A spraying drone has a round power board at its centre. This part covers the board from above and carries the avionics. 300 a year.

Datum: board centre, top face; angles from the x axis.
- Supports: six M3 threaded posts, 35 mm high, on a 70 mm radius at 0, 60, 120 degrees and so on.
- On top: flight controller 48 × 72 mm at (37, 0), power module 53 × 34 mm at (0, 61), receiver 50 × 28 mm at (-2, -58); 143 g together, all stuck on with damping foam tape. The controller holds gyros, so its seat must not flutter.
- Cables come up at (-14, 8), through a grommet for a 24 mm hole, and at (0, 32), through one for an 18 mm hole.
- Below: six power plugs, 21 mm wide and 10 mm high, at 30, 90, 150 degrees and so on. They pull outwards by hand. Screws near the middle reach 18.4 mm.
- Under a canopy, dry but humid.

The part is a stiff shelf that must leave six plugs within reach. I cut it by laser from 2 mm 5052-H32, which bends without cracking at an inside radius of 2 mm and needs no coating under the canopy.

The lid has twelve sides of about 44 mm. Six of them, over the posts' directions, carry flanges folded down; these stiffen the lid under the gyros. The other six stay open above the plugs, so a 21 mm plug and its wires have a 44 mm gap. The flanges end 17 mm above the board, 7 mm higher than the plugs.

Six 3.4 mm holes take the post screws, about 10 mm inside the bends, so folding does not distort them. The two cable holes keep 6.8 mm of metal between them. The lid's underside clears the tallest screws by more than 16 mm.

The model, in build123d:

```python
"""Shield box. Here z = 0 is the lid's underside, 35 mm above the board's top face."""

from math import cos, radians, sin
from build123d import *

ARMS = 6
BAY_ANGLES = [60 * k for k in range(ARMS)]
CLEAR = {3: 3.4, 4: 4.5, 5: 5.5, 6: 6.6}
GROMMET_HOLE = 18
BOARD_HOLE_R = 70
SHIELD_R, SHIELD_T, SHIELD_FLANGE, SHIELD_DROP = 86, 2, 44, 18  # its lid carries the avionics
LOOM_AT = (-14, 8)
MODULE_OUTLET_AT = (0, 32)
PORT_D = 24
SHIELD_PORTS = [(LOOM_AT, PORT_D), (MODULE_OUTLET_AT, GROMMET_HOLE)]


def turned_by(point, angle):
    a = radians(angle)
    return point[0] * cos(a) - point[1] * sin(a), point[0] * sin(a) + point[1] * cos(a)


bend = SHIELD_R - 2 * SHIELD_T
with BuildSketch(Plane.XZ) as flange:
    with Locations((bend, -SHIELD_T)):
        Circle(2 * SHIELD_T)
        Circle(SHIELD_T, mode=Mode.SUBTRACT)
        Rectangle(9, 9, align=Align.MIN, mode=Mode.INTERSECT)
        with Locations((SHIELD_T, 0)):
            Rectangle(SHIELD_T, SHIELD_DROP - SHIELD_T, align=(Align.MIN, Align.MAX))
with BuildPart() as shield:
    with BuildSketch():
        Polygon(*(turned_by((bend, y), a) for a in BAY_ANGLES for y in (-SHIELD_FLANGE / 2, SHIELD_FLANGE / 2)), align=None)
        with PolarLocations(BOARD_HOLE_R, ARMS):
            Circle(CLEAR[3] / 2, mode=Mode.SUBTRACT)
        for at, d in SHIELD_PORTS:
            with Locations(at):
                Circle(d / 2, mode=Mode.SUBTRACT)
    extrude(amount=SHIELD_T)
    for a in BAY_ANGLES:
        extrude(flange.sketch.rotate(Axis.Z, a), amount=SHIELD_FLANGE / 2, both=True)

result = shield.part
```
